An oven's 7.5 kg door hangs on two hinges; this is one leaf, and the same part should serve on the cabinet and on the door. The pin is 6 mm in diameter and 65 mm long, upright, outside the side faces of cabinet and door, which are flush. Its lower end is welded into the bottom knuckle of the door's leaf. From the pin's axis, each leaf has two M6 bolts 18.5 mm away, 38 mm apart and centred on the pin's length. With someone leaning on the open door, a hinge takes up to 280 N sideways and 225 N down. The door swings by 158 degrees, by hand, in a dry laboratory. We need 1,600 a year.

One shape must mate with itself, so the 65 mm height is divided into four knuckles and each leaf has every other one. Turned over, a second leaf fills the gaps, with 0.5 mm between neighbours.

The worst pull is straight off the wall. It bends the leaf most along the line of the bolts, where the two holes leave 51 mm of its height. With 3 mm sheet that is 280 × 18.5 / (51 × 3² / 6) = 68 MPa, well inside S235's yield.

The knuckles are curled to a 6.3 mm bore, which leaves 0.3 mm of play on the pin. S235 takes so tight a curl. The leaf reaches 28 mm from the axis, with 7 mm bolt holes and 10 mm outer corner radii. It is laser-cut, curled in two strokes, the first of which starts the bend at the edge, and tumbled, then powder-coated with the gaps between the knuckles masked.

CAD program (FreeCAD, mm):

```python
"""Hinge leaf. Along +x, curled about the z axis at every other knuckle; turned over, it is its own mate."""

import math

import FreeCAD as App
import Part
from FreeCAD import Vector

GAP = 0.5  # between neighbouring knuckles, and from a knuckle to the flat of the other leaf
CLEAR_6 = 7
LEAF_T, LEAF_W, LEAF_H, KNUCKLES, CURL = 3, 28, 65, 4, 285
LEAF_R = 10
PIN_D, PIN_PLAY = 6, 0.3
EYE_R = (PIN_D + PIN_PLAY) / 2
LEAF_BOLT, LEAF_PITCH = 18.5, 38


def pierce(shape, plane, points, d, depth):
    """Round holes that go in from the plane."""
    down = plane.Rotation.multVec(Vector(0, 0, -1))
    holes = [Part.makeCylinder(d / 2, depth, plane.multVec(Vector(x, y, 0)), down) for x, y in points]
    return shape.cut(holes)


pitch = (LEAF_H + GAP) / KNUCKLES
outer = EYE_R + LEAF_T
plane = App.Placement(Vector(0, EYE_R, 0), App.Rotation(Vector(1, 0, 0), 90))

x0, x1, h = outer + GAP, LEAF_W, LEAF_H / 2
xc, yc = x1 - LEAF_R, h - LEAF_R
k = LEAF_R * math.sqrt(0.5)
outline = Part.Wire([
    Part.LineSegment(Vector(x0, -h, 0), Vector(xc, -h, 0)).toShape(),
    Part.Arc(Vector(xc, -h, 0), Vector(xc + k, -yc - k, 0), Vector(x1, -yc, 0)).toShape(),
    Part.LineSegment(Vector(x1, -yc, 0), Vector(x1, yc, 0)).toShape(),
    Part.Arc(Vector(x1, yc, 0), Vector(xc + k, yc + k, 0), Vector(xc, h, 0)).toShape(),
    Part.LineSegment(Vector(xc, h, 0), Vector(x0, h, 0)).toShape(),
    Part.LineSegment(Vector(x0, h, 0), Vector(x0, -h, 0)).toShape(),
])
profile = Part.Face(outline)
profile.Placement = plane
leaf = profile.extrude(Vector(0, LEAF_T, 0))

knuckles = []
for i in range(0, KNUCKLES, 2):
    z0 = i * pitch - LEAF_H / 2
    z1 = z0 + pitch - GAP
    tab = Part.Face(Part.makePolygon([
        Vector(0, EYE_R, z0),
        Vector(0, outer, z0),
        Vector(0, outer, z1),
        Vector(0, EYE_R, z1),
        Vector(0, EYE_R, z0),
    ]))
    knuckles.append(tab.extrude(Vector(outer + GAP, 0, 0)))
    knuckles.append(tab.revolve(Vector(0, 0, 0), Vector(0, 0, 1), CURL))
leaf = leaf.multiFuse(knuckles).removeSplitter()
leaf = pierce(leaf, plane, [(LEAF_BOLT, s * LEAF_PITCH / 2) for s in (-1, 1)], CLEAR_6, LEAF_T)

result = leaf
Part.show(result)
```
